A truck crane's column turns on a vertical shaft in a cast housing. This is the lower of its two plain bearings.

- Housing: bore 175 mm, 90 mm long, open at both ends. The bearing goes in from below.
- Shaft: journal 149.7 mm, lowered in from above.
- A nut on the shaft, 180 mm across, turns 0.5 mm below the housing's underside.
- Grease arrives through a 5 mm way in the bore's wall, 45 mm above the underside, and must reach the running face all round.
- Radial load up to 540 kN from any side; slow turning, 412° from end to end.
- Outdoors, with dirt and salt.
- 400 a year.

The load is heavy and the motion slow, so I choose a greased phosphor bronze bush, turned in two set-ups. It is 90 mm long and ends flush with the housing's underside, clear of the nut. The bore is turned to 150 mm, 0.3 mm over the journal; the press fit closes it by about 0.07 mm, which leaves the shaft about 0.23 mm of play. Less the groove and chamfers, 79 mm of length bears: 540 kN / (150 × 79) = 46 MPa, which suits only slow, greased turning.

The outside is 175.09 mm, a press fit. An 8 mm wide groove round the outside lies at 45 mm, over the grease way, so the bush can be pressed in at any angle. Four 5 mm holes lead from it to a like groove in the bore. Both grooves are 2 mm deep.

The upper end has 2 mm chamfers: the outer one leads the bush into the housing, and the inner one leads the shaft into the bush.

CAD program (CadQuery, mm):

```python
"""Lower bush."""

import cadquery as cq

HOUSING_D = 320
LOWER_BUSH = (150, 175, 90)
GREASE_D = 5
GREASE_GROOVE = 8


def groove(d, root, z, width):
    return [(d, z), (root, z), (root, z + width), (d, z + width)]


def grease_groove(d, root, z):
    return groove(d, root, z - GREASE_GROOVE / 2, GREASE_GROOVE)


def grease_holes(z):
    """They join a bush's outer groove to its inner one."""
    holes = cq.Workplane("YZ", origin=(0, 0, z)).circle(GREASE_D / 2).extrude(HOUSING_D / 2, both=True)
    across = cq.Workplane("XZ", origin=(0, 0, z)).circle(GREASE_D / 2).extrude(HOUSING_D / 2, both=True)
    return holes.union(across)


(bore, seat, length), outside = LOWER_BUSH, LOWER_BUSH[1] + 0.09
points = [
    (bore, 0),
    (outside, 0),
    *grease_groove(outside, seat - 4, length / 2),
    (outside, length),
    (bore, length),
    *grease_groove(bore, bore + 4, length / 2)[::-1],
]
bush = (
    cq.Workplane("XZ")
    .polyline([(d / 2, z) for d, z in points])
    .close()
    .revolve(360, (0, 0, 0), (0, 1, 0))
)
bush = bush.faces("<Z").edges().chamfer(1)
bush = bush.faces(">Z").edges().chamfer(2)
bush = bush.cut(grease_holes(length / 2))

result = bush
```
